We need the floor plate of a drum pedal unit, 6,000 a year. Datum: the centre line, with y = 0 below the axle and positive toward the drum.

These are held by M5 countersunk screws from below, heads flush:
- two posts at x ±59.5, y −2 and 26
- a front fitting at x ±22.5, y 33, reaching to y 62
- a clamp block at (44, −48) and (30.1, −40)
- a key clip at (−44, −48)

The heel piece is 68 mm wide at y −268 and 44 mm wide at its rear, y −323. It has two 5 mm pegs, 2.7 mm long, at x ±18, y −291, and a screw between them whose nut has a 7.5 mm square. It must also lock 10 mm forward and 10 mm back.

Rubber pads go under both ends, leaving about 300 mm unsupported. A stamp pulls the posts down with 280 N, and a player may stand on the heel with 600 N. Expect sweat and van transport.

At 6,000 a year a progressive die pays, so the base is one flat S355 blank, pierced, embossed and cut out, then countersunk and powder coated. The sheet is 3 mm because an M5 countersink of 11.2 mm over a 6.6 mm hole is 2.3 mm deep. That leaves a 0.7 mm land, where 2 mm sheet would be cut through.

The plate is 399 mm long, so it still carries the heel in its rear position, which ends at y −333. It is 135 mm wide at the posts and tapers to 66 mm at the end.

Two ribs are pressed up 2.5 mm: one across, behind the posts, and one 197 mm long down the middle. Where it runs, the long one more than doubles the plate's bending stiffness.

Three pairs of 5.5 mm holes, 10 mm apart, take the pegs. The nut follows in an 8 by 34 mm slot between them. The round ends of a 32 mm slot would catch the corners of the 7.5 mm square about 0.4 mm short of the front and rear positions; at 34 mm the nut has about 0.6 mm to spare at each end.

CAD program (OpenSCAD, mm):

```openscad
// Base.

$fn = 96;

SHEET = 3;
HINGE_Y = -268;
BASE_HALF = 67.5;
BASE_FRONT = 64;
BASE_KINK = -52;
BASE_END = -335;
BASE_END_HALF = 33;
BASE_PLAN = [[BASE_END_HALF, BASE_END, 12], [BASE_HALF, BASE_KINK, 60], [BASE_HALF, BASE_FRONT, 8]];
RIB_H = 2.5;
RIBS = [[0, -18, 112, 7, 3], [0, -146, 22, 192, 10]];  // middle, size and corner of each flat top
FOOT_SCREWS = [-2, 26];
FRONT_SCREW = [22.5, 33];
CLAMP_AT = [44, -48];
CLAMP_ANGLE = -30;
CLAMP_SCREWS = [0, -16];
CLIP_AT = [-CLAMP_AT[0], CLAMP_AT[1]];
SCREW_HOLE = 6.6;  // for ISO 10642 M5
SINK = 11.2;
// three heel positions
HEEL_SCREW = -23;
HEEL_STEP = 10;
PEG_X = 18;
PEG_HOLE = 5.5;
HEEL_SLOT = 8;
POST_X = 59.5;
eps = 0.01;

function polar(r, degrees) = r * [cos(degrees), sin(degrees)];

function mirrored(half) = concat(
    half,
    [for (i = [len(half) - 1 : -1 : 0]) [-half[i][0], half[i][1], half[i][2]]]
);

function xy(p) = [p[0], p[1]];
function unit(v) = v / norm(v);

// The arc that rounds corner p, counterclockwise from the side of a to the side of b
function rounded(a, p, b, r, steps = 24) =
    let (
        u = unit(a - p),
        v = unit(b - p),
        half = acos(u * v) / 2,
        centre = p + unit(u + v) * r / sin(half),
        from = p + u * r / tan(half) - centre,
        start = atan2(from[1], from[0]),
        sweep = 180 - 2 * half
    )
    [for (i = [0 : steps]) centre + polar(r, start + sweep * i / steps)];

// A polygonal plate; the third number of each point rounds that corner.
module outline(points, thickness) {
    n = len(points);
    linear_extrude(thickness)
        polygon([
            for (i = [0 : n - 1])
                each rounded(xy(points[(i + n - 1) % n]), xy(points[i]), xy(points[(i + 1) % n]), points[i][2])
        ]);
}

// A raised flat with 45 degree sides, standing on height z; the sides run on eps below it.
module rib(flat, z) {
    x = flat[0];
    y = flat[1];
    w = flat[2];
    l = flat[3];
    r = flat[4];
    translate([x, y, z - eps])
        hull()
            for (i = [-1, 1], j = [-1, 1])
                translate([i * (w / 2 - r), j * (l / 2 - r), 0])
                    cylinder(h = RIB_H + eps, r1 = r + RIB_H + eps, r2 = r);
}

// A countersunk hole, sunk from below.
module screw_hole() {
    rotate_extrude()
        polygon([
            [0, -eps],
            [SINK / 2 + eps, -eps],
            [SCREW_HOLE / 2, (SINK - SCREW_HOLE) / 2],
            [SCREW_HOLE / 2, SHEET + eps],
            [0, SHEET + eps]
        ]);
}

BASE_SCREWS = [
    for (s = [1, -1], y = FOOT_SCREWS) [s * POST_X, y],
    for (s = [1, -1]) [s * FRONT_SCREW[0], FRONT_SCREW[1]],
    for (x = CLAMP_SCREWS) CLAMP_AT + polar(x, CLAMP_ANGLE),
    CLIP_AT
];
PEG_HOLES = [for (s = [1, -1], k = [-1 : 1]) [s * PEG_X, HINGE_Y + HEEL_SCREW + k * HEEL_STEP]];

difference() {
    union() {
        outline(mirrored(BASE_PLAN), SHEET);
        for (flat = RIBS)
            rib(flat, SHEET);
    }

    for (flat = RIBS)
        rib(flat, 0);

    for (p = PEG_HOLES)
        translate([p[0], p[1], -eps])
            cylinder(h = SHEET + 2 * eps, d = PEG_HOLE);

    // the round ends clear the nut's square corners
    hull()
        for (s = [-1, 1])
            translate([0, HINGE_Y + HEEL_SCREW + s * (HEEL_STEP + 3), -eps])
                cylinder(h = SHEET + 2 * eps, d = HEEL_SLOT);

    // The screws are sunk from below
    for (p = BASE_SCREWS)
        translate([p[0], p[1], 0])
            screw_hole();
}
```
